A gripper arm straddles its housing with two cheeks, and each cheek is clamped to one end of the arm's shaft by a cap. The cap must come off for an arm change.

From the shaft's axis: the shaft end is an 11 mm square, its corners turned to 15 mm diameter. The joint between cheek and cap runs through the axis along the square's diagonal, so each side holds two flats. The cheek is 10 mm thick. Its joint face stops 0.3 mm short of the axis and has two M6 threads, 12 mm either side, for class 12.9 socket screws tightened to 17 Nm.

Each square passes 24.5 Nm as the gripper closes and a little the other way as it opens, and no play is allowed. Cap and screw heads must stay within 26 mm of the axis to swing past the housing. Weld spatter is normal. 2,000 a year.

Play is kept out by preload. 17 Nm gives about 14 kN in each M6, 28 kN on the square, and the 90 degree V turns that into 20 kN on each flat. The cap stops 0.3 mm short of the axis as well, so the joint stays open by 0.6 mm and all the force goes into the square.

The V also tries to split the cap with about 14 kN. Its corner lies 7.8 mm deep. Ears 10 mm high would leave 2.2 mm over it, and 14 kN / 22 mm² is over 600 MPa, before any bending. So the middle rises to 15 mm over a width of 13 mm: 7.2 mm remains, at a mean of about 200 MPa. The rise just clears the 10 mm screw heads, and the 34 mm length ends level with them.

The ears are stressed the most. Each screw presses 5.5 mm outside the rise, where the V leaves a height of 8.7 mm, and 14 kN x 5.5 mm / 126 mm³ is about 610 MPa of bending. At 42 HRC the steel yields only above 1,000 MPa, and this load hardly changes as the gripper works, so the ears hold.

Each head's bearing face may be only 9.4 mm across, round a 6.6 mm hole, so the pressure under it is 14 kN / 35 mm² = 400 MPa. I mill the cap from 42CrMo4 flat bar, harden it to 42 HRC and blacken it.

The model, in CadQuery:

```python
"""Arm cap. The shaft's axis is y; the screws come down along z."""

import cadquery as cq

CLEARANCE = {3: 3.4, 4: 4.5, 5: 5.5, 6: 6.6}
SQUARE = 11
CHEEK = 10
SPLIT_WIDTH = 34
SPLIT_GAP = 0.6
CAP_DEPTH = 15
CAP_EAR = 10
CAP_BACK = 13
CAP_SCREW_Y = 12
CAP_M = 6
CAP_ROOT_R = 0.5

split = cq.Workplane("XY", origin=(0, 0, SPLIT_GAP / 2))
ears = split.box(SPLIT_WIDTH, CHEEK, CAP_EAR - SPLIT_GAP / 2, centered=(True, True, False))
back = split.box(CAP_BACK, CHEEK, CAP_DEPTH - SPLIT_GAP / 2, centered=(True, True, False))
shaft = (
    cq.Workplane("XZ")
    .transformed(rotate=(0, 0, 45))
    .rect(SQUARE, SQUARE)
    .extrude(CHEEK / 2, both=True)
)

cap = (
    ears.union(back)
    .edges("|Y")
    .edges(cq.selectors.BoxSelector(
        (-CAP_SCREW_Y, -1, CAP_EAR - 0.01), (CAP_SCREW_Y, 1, CAP_EAR + 0.01)
    ))
    .fillet(CAP_ROOT_R)
    .cut(shaft)
    .copyWorkplane(cq.Workplane("XY", origin=(0, 0, CAP_EAR)))
    .pushPoints([(-CAP_SCREW_Y, 0), (CAP_SCREW_Y, 0)])
    .hole(CLEARANCE[CAP_M], CAP_EAR)
)

result = cap
```
